This bulkhead carries the rear end of a 3 kg electronics rack that slides into an aluminium tube of 150 mm bore. From the tube's axis (sideways, up), it meets M4 threads in two tie rods at (±39.2, 50.1) and in a heat spreader at (±12, -65), and two tray tabs, 24 x 4 mm, centred on (±32, -30). It hangs on four shoulder screws, 5 mm in diameter with a 6.1 mm shoulder, at (±21.8, 52.7) and (±52.7, -21.8). The spreader must be free to settle 0.4 mm against the tube wall. Leads, some at 400 V, pass through the bulkhead above the tray and below it. The space is dry; 100 a year.

The disc slides past sealing faces and stands beside 400 V leads, so it should neither scratch nor conduct. Acetal does both jobs and cuts cleanly on a laser; the round holes are drilled afterwards for size.

At 149.2 mm across, it clears the bore by 0.4 all round. It is 6 thick, so the 6.1 mm shoulders leave 0.1 of end play and the screws don't clamp it. Acetal sheet sold as 6 mm usually runs some tenths over, which would use up that play and stop the float, so the sheet must be planed to between 5.9 and 6.0 mm before it is cut. The shoulder screws' holes are 5.8 mm, which gives the rack its 0.4 mm of float in every direction. The tie rods and spreader have plain 4.5 mm holes and are clamped tight.

The tray's tabs enter slots of 25 x 5 and need no screws. A large window above the tray passes five of the ten leads. A second one, 94 x 13.5, lies below it at the height of the converters' terminals. The window corners are rounded by 3 to 5 mm so that no crack starts there. That doesn't protect the leads, which rub on the rims at the two faces. A sharp rim there could wear through their insulation, so both windows are chamfered by 0.5 mm on each face after cutting.

The model, in CadQuery:

```python
"""Rear disc."""

import math
import cadquery as cq

SIDES = (1, -1)
CLEARANCE = {3: 3.4, 4: 4.5, 5: 5.5, 6: 6.6, 8: 9}


def polar(r, angle):
    return r * math.cos(math.radians(angle)), r * math.sin(math.radians(angle))


def both_ends(half):
    """An upright outline from its right half."""
    return [*half, *((-p[0], *p[1:]) for p in reversed(half))]


TUBE_BORE_R = 75
PORT_R = 57
STAY_SPOTS = [polar(PORT_R, a) for a in (67.5, 112.5, 202.5, 337.5)]
DISC_T = 6
DISC_R = TUBE_BORE_R - 0.4
TRAY_Z = -32
TRAY_T = 4
TAB_Y = 32
TAB_W = 24
SPREADER_SCREWS = [(12, -65), (-12, -65)]
LOWER_WINDOW = both_ends([(47, -51, 5), (47, -37.5, 5)])
REAR_WINDOWS = [both_ends([(63, -12, 5), (63, 14, 5), (46, 42, 5), (11, 42, 3), (11, 64, 5)])]
RIM_CHAMFER = 0.5  # on both faces, where the leads rub
PRESSER_D = 24
PRESSER_NIP = 0.6
ROD_SPOTS = [polar(TUBE_BORE_R + PRESSER_NIP - PRESSER_D / 2, a) for a in (52, 128)]
STAY_SHOULDER, STAY_FLOAT = (5, DISC_T + 0.1), 0.4  # the rack floats on the shoulder screws, so that the spreader finds the wall


def outline(points):
    """A block of the disc's thickness through (u, v, corner radius)."""
    block = cq.Workplane("XY").polyline([p[:2] for p in points]).close().extrude(DISC_T)
    for u, v, radius in points:
        corner = cq.selectors.NearestToPointSelector((u, v, DISC_T / 2))
        block = block.edges("|Z").edges(corner).fillet(radius)
    return block


part = cq.Workplane("XY").circle(DISC_R).extrude(DISC_T)
for window in (LOWER_WINDOW, *REAR_WINDOWS):
    part = part.cut(outline(window))

# All edges of the two faces but the disc's own rim
part = part.faces("|Z").edges().filter(lambda e: e.Length() < 2 * DISC_R).chamfer(RIM_CHAMFER)

# The windows have round corners; the tabs' slots have square ones and stay as cut
part = part.cut(
    cq.Workplane("XY")
    .pushPoints([(k * TAB_Y, TRAY_Z + TRAY_T / 2) for k in SIDES])
    .rect(TAB_W + 1, TRAY_T + 1)
    .extrude(DISC_T)
)

part = (
    part.faces(">Z")
    .workplane(origin=(0, 0, DISC_T))
    .pushPoints(ROD_SPOTS + SPREADER_SCREWS)
    .hole(CLEARANCE[4])
    .faces(">Z")
    .workplane(origin=(0, 0, DISC_T))
    .pushPoints(STAY_SPOTS)
    .hole(STAY_SHOULDER[0] + 2 * STAY_FLOAT)
)

result = part
```
